- Carries a 150 g action camera on a drone's top deck, damps vibration and survives crashes. 1,500 a year.
- Datum: the camera's pivot, which runs across the drone 9.5 mm above the deck; y aft.
- The camera has the usual two fingers, which fit gaps of about 3.2 mm either side of a 3 mm middle prong. An M5 thumb screw enters from the right and needs 14 mm of clear diameter outside the prongs. Its thin M5 nut, 8 mm across flats, must be held on the left.
- Tilt 0 to 45 degrees, set by hand.
- M3 screws at (±15.5, -9.5) and (±15.5, 24), each in a metal sleeve 4.8 mm across and 4 mm long, including a top flange 7 mm across and 0.5 thick.
- The deck's front edge is at y -13; the battery starts at y 37.
- Worst load: 74 N fore and aft at the pivot.

The mount must absorb a 50 g knock without snapping, so it is moulded in TPU, with the metal sleeves taking the screws' clamp.

The base is 3.6 mm thick in 3.5 mm of room under the flanges, so it is lightly nipped. The 74 N tips it about one end, 37.5 mm from the far pair of screws: 74 x 9.5 / 37.5 = 19 N. Shared by two flanges with about 17 mm² of contact each, that is 0.6 MPa.

Three prongs rise from a block 18.2 mm wide. The gaps are 3.1 mm at the floor and open slightly upward for the mould, to about 3.3 at the pivot. Their floor is 8 mm below the pivot, to clear the camera's fingers. The left prong has a hexagonal pocket, 7.6 across flats, that grips the 8 mm nut. On the right, a shallow groove of 7 mm radius in the base clears the thumb screw. A visor reaches forward over the deck's front edge and 1 mm down past it, and a pocket beneath thins the heavy front section.

The model, in CadQuery:

```python
"""Camera mount, drawn in the drone's own coordinates: x to its left, y aft, z up. The camera's pivot is at y -87, z 55."""

import math
import cadquery as cq

FOOT_H = 10.5
ARM_T = 7.5
PLATE_T = 3
TOP_T = 2.5
POST_L = 22
MIDDLE_Z = FOOT_H + ARM_T
DECK_Z = MIDDLE_Z + PLATE_T
TOP_Z = DECK_Z + POST_L
ROOF_Z = TOP_Z + TOP_T
DRAFT = 1
SLIP = 0.1
LEAD_IN = 0.3
FRONT_POST = (15.5, -63)
CAGE_TOP_SCREW = (15.5, -96.5)
LIMITER_D = 4.8
LIMITER_L = 4
FLANGE_T = 0.5
LIMITER_GRIP = 0.2
SOFT_T = LIMITER_L - FLANGE_T + SLIP  # the soft piece is a little thicker than the room under the flange
MOUNT_T, MOUNT_W, PRONG_T, PRONG_GAP, MOUNT_HOLE = SOFT_T, 18.2, 3, 3.2, 5.2
MOUNT_PIVOT = (-87, 55)
MOUNT_BASE = [(19.6, -100.6, 3), (19.6, -59, 3)]
VISOR_Y, VISOR_Z, MOUNT_BEVEL = -100.9, ROOF_Z - 1, 0.8
THUMB_ROOM = 14  # for the shank of the camera's thumb screw, on the right
MOUNT_SIDE = [(-107, VISOR_Z, 0), (-104.3, 50, 0), (-98.3, 54.4, 0), (-87, 64.5, 6.5), (-79.5, 55.5, 3), (-78.5, 52.8, 2), (-70, ROOF_Z + MOUNT_T - 0.5, 0), (-70, ROOF_Z, 0),
              (VISOR_Y, ROOF_Z, 0), (VISOR_Y, VISOR_Z, 0)]
MOUNT_GAP_FLOOR = [(-98, 56), (-92, 47), (-82, 47), (-74, 51.5)]
MOUNT_POCKET = (-97.8, 12, 4, 3.5)  # y, width, length, depth
NUT_FLATS, NUT_POCKET = 7.6, 3  # grips an ISO 4035 M5 nut, 8 across flats


def both(points):
    """Places on the left side and their twins on the right."""
    return [(side * x, y) for x, y in points for side in (1, -1)]


MOUNT_SCREWS = both([CAGE_TOP_SCREW, FRONT_POST])


def drafted(half, z0, height, angle):
    """A prism at z0 that narrows upward, on a rounded rectangle given by its two left corners (x, y, radius)."""
    (x, y0, radius), (_, y1, _) = half
    sketch = cq.Sketch().rect(2 * x, y1 - y0).vertices().fillet(radius)
    return cq.Workplane("XY", origin=(0, (y0 + y1) / 2, z0)).placeSketch(sketch).extrude(height, taper=angle)


def limiter_hole():
    """From the face that the limiter stands on, z = 0, up to its flange, with a lead-in."""
    r = (LIMITER_D - LIMITER_GRIP) / 2
    return (
        cq.Workplane("XZ")
        .polyline([(0, 0), (r, 0), (r, SOFT_T - LEAD_IN), (r + LEAD_IN, SOFT_T), (0, SOFT_T)])
        .close()
        .revolve(360, (0, 0, 0), (0, 1, 0))
    )


def leaning(half, z0, z1, lean):
    """The section (x, z) of a wall of that half width at z0 whose faces lean in by that angle toward z1."""
    top = half - abs(z1 - z0) * math.tan(math.radians(lean))
    return [(-half, z0), (half, z0), (top, z1), (-top, z1)]


y, z = MOUNT_PIVOT
above, length = z + MOUNT_W, 2 * MOUNT_W

head = cq.Workplane("YZ").polyline([corner[:2] for corner in MOUNT_SIDE]).close().extrude(MOUNT_W / 2, both=True)
for u, v, radius in MOUNT_SIDE:
    if radius:
        head = head.edges(cq.selectors.NearestToPointSelector((0, u, v))).fillet(radius)
head = head.faces("|X").edges().filter(lambda e: e.Center().z > ROOF_Z + 1).chamfer(MOUNT_BEVEL)
head = head.intersect(
    cq.Workplane("XZ", origin=(0, y, 0))
    .polyline(leaning(MOUNT_W / 2, VISOR_Z, above, DRAFT))
    .close()
    .extrude(length, both=True)
)

floor = min(v for u, v in MOUNT_GAP_FLOOR)
gap = (
    cq.Workplane("YZ")
    .polyline([*MOUNT_GAP_FLOOR, (MOUNT_GAP_FLOOR[-1][0], above), (MOUNT_GAP_FLOOR[0][0], above)])
    .close()
    .extrude(MOUNT_W, both=True)
    .intersect(
        cq.Workplane("XZ", origin=(0, y, 0))
        .polyline(leaning(PRONG_GAP / 2 - 0.05, floor, above, -0.6))
        .close()
        .extrude(length, both=True)
    )
)

part = drafted(MOUNT_BASE, ROOF_Z, MOUNT_T, 2 * DRAFT)
part = part.cut(cq.Workplane("YZ", origin=(0, y, z)).circle(THUMB_ROOM / 2).extrude(-length))
part = part.union(head)
for x, _ in both([((PRONG_T + PRONG_GAP) / 2, 0)]):
    part = part.cut(gap.translate((x, 0, 0)))

pocket_y, width, pocket_length, depth = MOUNT_POCKET
pocket = [(width / 2, pocket_y - pocket_length / 2, 1), (width / 2, pocket_y + pocket_length / 2, 1)]
part = part.cut(drafted(pocket, ROOF_Z, depth, 2 * DRAFT))

for screw in MOUNT_SCREWS:
    part = part.cut(limiter_hole().translate((*screw, ROOF_Z)))

part = part.cut(cq.Workplane("YZ", origin=(-MOUNT_W, y, z)).circle(MOUNT_HOLE / 2).extrude(2 * MOUNT_W))

nut_r = NUT_FLATS / 2 / math.cos(math.radians(30))
nut = [(nut_r * math.cos(math.radians(a)), nut_r * math.sin(math.radians(a))) for a in range(30, 390, 60)]
part = part.cut(
    cq.Workplane("YZ", origin=(MOUNT_W / 2 - NUT_POCKET, y, z)).polyline(nut).close().extrude(NUT_POCKET)
)

result = part
```
